- Carries drive from a belt pulley to a small mitre gear at a robot's wrist centre.
- Datum: the point where the two mitre gears' axes meet, distances along the shaft.
- Mitre gear: 6 mm bore, front face at 7.3, back at 21, M3 set screw at 16.
- Two ball bearings, 6 × 13 × 5, at 21 to 26 and 45 to 50. Their inner rings are 8.2 mm outside, and the housing between them has an 11 mm bore.
- Pulley: 6 mm bore, from 50 to 66.5, M3 set screw at 55.5, belt centred at 62.
- Torque 0.55 N·m peak, both ways. Belt pull about 100 N. Up to 5,000 rpm.
- Gear and pulley must come off for service.
- Greased at the gear end. One per robot, 300 a year.

The bought gear, pulley and bearings all have 6 mm bores, so the question is whether 6 mm is strong enough. The belt pulls 14.5 mm outside the outer bearing's middle: 100 × 14.5 = 1,450 N·mm, or about 68 MPa in bending. Torque adds 13 MPa in shear. C45 bears that without hardening.

The shaft is turned, 57.5 mm long. Between the bearings it is 8 mm thick. That gives each inner ring a shoulder, yet stays inside the 8.2 mm ring and clear of the bearing's seal.

The two journals are ground to 6.006 mm for a light press. Where they meet the 8 mm shoulders, a grinding wheel cannot cut a sharp corner: it leaves a fillet, which can hold the ring off its shoulder. So each journal has an undercut beside its shoulder, 1 mm wide and 0.1 mm deep; bending there is about 71 MPa, which C45 still bears. The ends are 5.98 mm, so gear and pulley slide on and off by hand. Two milled flats, 5 mm long and 0.5 mm deep, lie under the set screws. They stop slipping, and a burr there cannot jam the bore.

The model, in build123d:

```python
"""J6 cross shaft."""

import math
from collections import namedtuple
from types import SimpleNamespace as Sizes
from build123d import *

UP = (0, 0, 1)
FIT = 0.04  # play of a pilot in its bore
SHAFT_PRESS = 0.006
UNDERCUT, UNDERCUT_DEEP = 1, 0.1  # beside a ground journal's shoulder, where the wheel runs out
LEAD = 0.5  # lead-in on seats and spigots
WASHER, SMALL_WASHER = {3: (9, 0.8), 4: (12, 1), 5: (15, 1.2)}, {3: (6, 0.5), 4: (9, 0.8), 5: (10, 1), 8: (16, 1.6)}  # ISO 7093; ISO 7092 for M3, else ISO 7089
Ring = namedtuple("Ring", "pcd count m length start", defaults=(0,))  # a circle of screws
CUP_32 = Sizes(size=32, series="high-torque", ratio=100, efficiency=0.7, rated=178, peak=400, od=110, wide=14, teeth_d=81.28, deep=23.8, boss=52, boss_high=3.2, bore=26, hub=31.4, hub_high=6.2, grams=(445, 178, 267))  # it bears 433; the drive limits it
CUP_25 = Sizes(size=25, series="high-torque", ratio=100, efficiency=0.7, rated=87, peak=204, od=85, wide=10, teeth_d=63.5, deep=21.8, boss=40, boss_high=3, bore=20, hub=25.1, hub_high=5.2, grams=(210, 84, 126))
CUP_17 = Sizes(size=17, series="standard", ratio=50, efficiency=0.7, rated=16, peak=34, od=60, wide=6.5, teeth_d=43.18, deep=21.4, boss=27.2, boss_high=3.6, bore=11, hub=18.8, hub_high=4.6, grams=(75, 30, 45))
ROLLER_35 = Sizes(d=35, od=95, wide=15, split=66, sink=4.4, outer=Ring(83, 8, 4, 20, 22.5), inner=Ring(45, 8, 4, 30, 22.5), seal=(55, 72, 7), static=22.3, grams=(230, 390))
ROLLER_20 = Sizes(d=20, od=70, wide=12, split=41.5, sink=3.3, outer=Ring(57, 6, 3, 16), inner=Ring(28, 6, 3, 25), seal=(35, 47, 5), static=8.35, grams=(85, 205))
BALL = {"685": (5, 11, 5), "686": (6, 13, 5), "688": (8, 16, 5), "6801": (12, 21, 5), "6900": (10, 22, 6), "6901": (12, 24, 6)}
MITRE = Sizes(module=1, teeth=20, face=4.5, bore=6, hub=16, back=20, set_at=16)
J2 = Sizes(name="J2", gear=CUP_32, roller=ROLLER_35, gap=45.5, hub=43, rim=77, floor=10, far_floor=10, pilot=90.02, flange=114, flange_top=16, seat=13, sleeve_bore=84,
           bearing=(90, 115, 13), grip=0.06, seal=7, cap=4, port=36, clamp=4, clamp_boss=26.5, tail="6801", head="6901", keys=(4, 4), end=(5, 12), tail_end=(5, 12, WASHER[5]),
           spline_screws=Ring(100, 12, 5, 30, 15), cup_screws=Ring(40, 8, 8, 20), sleeve_screws=None)
J3 = Sizes(name="J3", gear=CUP_25, roller=ROLLER_35, gap=52.5, hub=50, rim=76, floor=9, far_floor=10, pilot=86, flange=102, flange_top=14, seat=12, sleeve_bore=65,
           bearing=(70, 86, 8), grip=0.05, seal=5, cap=4, port=27, clamp=3, clamp_boss=19.5, tail="688", head="6900", keys=(2, 3), end=(4, 10), tail_end=(5, 8, SMALL_WASHER[5]),
           spline_screws=Ring(75, 12, 4, 20), cup_screws=Ring(30, 8, 6, 16), sleeve_screws=Ring(94, 12, 4, 12, 15))
J5 = Sizes(name="J5", gear=CUP_17, roller=ROLLER_20, gap=34, hub=32, rim=49, floor=7, far_floor=8, pilot=64, flange=77, flange_top=11, seat=9, sleeve_bore=45,
           bearing=(50, 65, 7), grip=0.03, seal=4, cap=4.5, port=19, clamp=3, clamp_boss=13, tail="685", head="688", keys=(2, 2), end=(3, 8), tail_end=(3, 5, SMALL_WASHER[3]),
           spline_screws=Ring(54, 12, 3, 16), cup_screws=Ring(19, 6, 3, 12), sleeve_screws=Ring(70, 8, 3, 10, 22.5))
for joint in (J2, J3, J5):
    joint.top = joint.seat + joint.gear.wide  # the circular spline's outer face
    joint.web = joint.seat - joint.gear.deep  # where the flexspline bears on the hub
    joint.depth = joint.seal + joint.bearing[2]  # of the hub's bearing seat
    joint.far_seat = joint.roller.seal[2] + 0.3  # the depth of the far seal's seat
    joint.pulley = joint.top + BALL[joint.head][2] + 3


def belt_drive(pitch, width, small, large, teeth, angle):
    """A toothed belt on two pulleys. The motor stands at `angle` from the driven axis, as far off as the belt's length allows."""
    r1, r2, span = large * pitch / math.tau, small * pitch / math.tau, teeth * pitch / 2
    for _ in range(20):
        lean = math.asin((r1 - r2) / span)
        span = (teeth * pitch - r1 * (math.pi + 2 * lean) - r2 * (math.pi - 2 * lean)) / (2 * math.cos(lean))
    return Sizes(pitch=pitch, width=width, small=small, large=large, teeth=teeth, angle=angle, span=span, lean=lean, wide=width + 3,
                 u=span * math.cos(math.radians(angle)), v=span * math.sin(math.radians(angle)))


BELT_6 = belt_drive(3, 6, 24, 24, 158, 0)


def turned(profile, at=(0, 0, 0), way=UP):
    """A solid of revolution from (diameter, height) corners."""
    face = Face(Wire.make_polygon([(d / 2, 0, z) for d, z in profile]))
    return Solid.revolve(face, 360, Axis.Z).transform_shape(frame(at, way).reverse_transform)


def frame(at, way):
    """The plane at a point that looks along `way`."""
    return Plane(at, x_dir=(0, 0, 1) if way[0] and way[1] else (0, 1, 0) if way[0] else (1, 0, 0), z_dir=way)


Bore = namedtuple("Bore", "name at way d depth cored island over fit", defaults=(0, 0, 0, False))  # over: stock above the mouth


def cutters(feature):
    """What a feature takes away."""
    f = feature
    if isinstance(f, Bore):
        mouth = [(f.d, -LEAD), (f.d + 2 * LEAD, 0)] if f.fit else [(f.d, 0)]
        above = [(mouth[-1][0], f.over)] if f.over else []
        return [turned([(f.island, -f.depth), (f.d, -f.depth), *mouth, *above, (f.island, f.over)], f.at, f.way)]
    thread = [(f.d, -f.thread), (f.m, -f.thread)] if f.m else []
    return [turned([(0, -f.depth - (0 if f.flat else 0.3 * f.d)), (f.d, -f.depth), *thread, (f.m or f.d, f.over + 0.2), (0, f.over + 0.2)], p, f.way) for p in f.points]


def machine(features):
    """Cuts the features from the part that is being built."""
    for feature in features:
        add(cutters(feature), mode=Mode.SUBTRACT, clean=False)


Turning = namedtuple("Turning", "profile cuts slots", defaults=((), ()))  # profile: (diameter, height) corners, anticlockwise
Slot = namedtuple("Slot", "low high wide floor")  # a keyway, or with no width a flat, on the +X side


def broken(profile, size=0.4):
    """The profile with a chamfer on each outside corner."""
    out = []
    for a, b, c in zip(profile[-1:] + profile, profile, profile[1:] + profile[:1]):
        p, q, r = (Vector(d / 2, z) for d, z in (a, b, c))
        square = abs((q - p).normalized().dot((r - q).normalized())) < 0.01
        if b[0] and square and (q - p).cross(r - q).Z > 0 and min((q - p).length, (r - q).length) > 1.5 * size:
            out += [(round(2 * v.X, 3), round(v.Y, 3)) for v in (q + (p - q).normalized() * size, q + (r - q).normalized() * size)]
        else:
            out.append(b)
    return out


CROSS_TOP = J5.gap + J5.far_floor + 8  # the cross shaft's outer bearing ends here
GEAR_BEARING = MITRE.back + 1  # and the bearings next to the mitre gears begin here


def mitre_shaft(top, end, flat):
    """From the mitre gear through two bearings, with a flat for each set screw."""
    d, _, wide = BALL["686"]
    tight, slip = d + SHAFT_PRESS, d - FIT / 2
    neck, low, high = tight - 2 * UNDERCUT_DEEP, GEAR_BEARING + wide, top - wide  # the undercuts' diameter, and the two shoulders
    profile = [(0, 9), (slip, 9), (slip, GEAR_BEARING - LEAD), (tight, GEAR_BEARING), (tight, low - UNDERCUT), (neck, low - UNDERCUT), (neck, low), (d + 2, low),
               (d + 2, high), (neck, high), (neck, high + UNDERCUT), (tight, high + UNDERCUT), (tight, top),
               (slip, top + LEAD), (slip, end), (0, end)]
    return Turning(profile, (), [Slot(z - 2.5, z + 2.5, 0, d / 2 - 0.5) for z in (MITRE.set_at, flat)])


def cross_shaft():
    return mitre_shaft(CROSS_TOP, J5.gap + J5.pulley + BELT_6.wide, J5.gap + J5.pulley - 2)


turning = cross_shaft()
edge = 0.4

with BuildPart() as part:
    with BuildSketch(Plane.XZ):
        Polygon(*[(d / 2, z) for d, z in broken(turning.profile, edge)], align=None)
    revolve(axis=Axis.Z)
    machine(turning.cuts)
    for slot in turning.slots:
        with BuildSketch(Plane.YZ.offset(slot.floor)):
            with Locations((0, (slot.low + slot.high) / 2)):
                if slot.wide:
                    SlotOverall(slot.high - slot.low, slot.wide, rotation=90)
                else:
                    Rectangle(20, slot.high - slot.low)
        extrude(amount=10, mode=Mode.SUBTRACT)

result = part.part
```
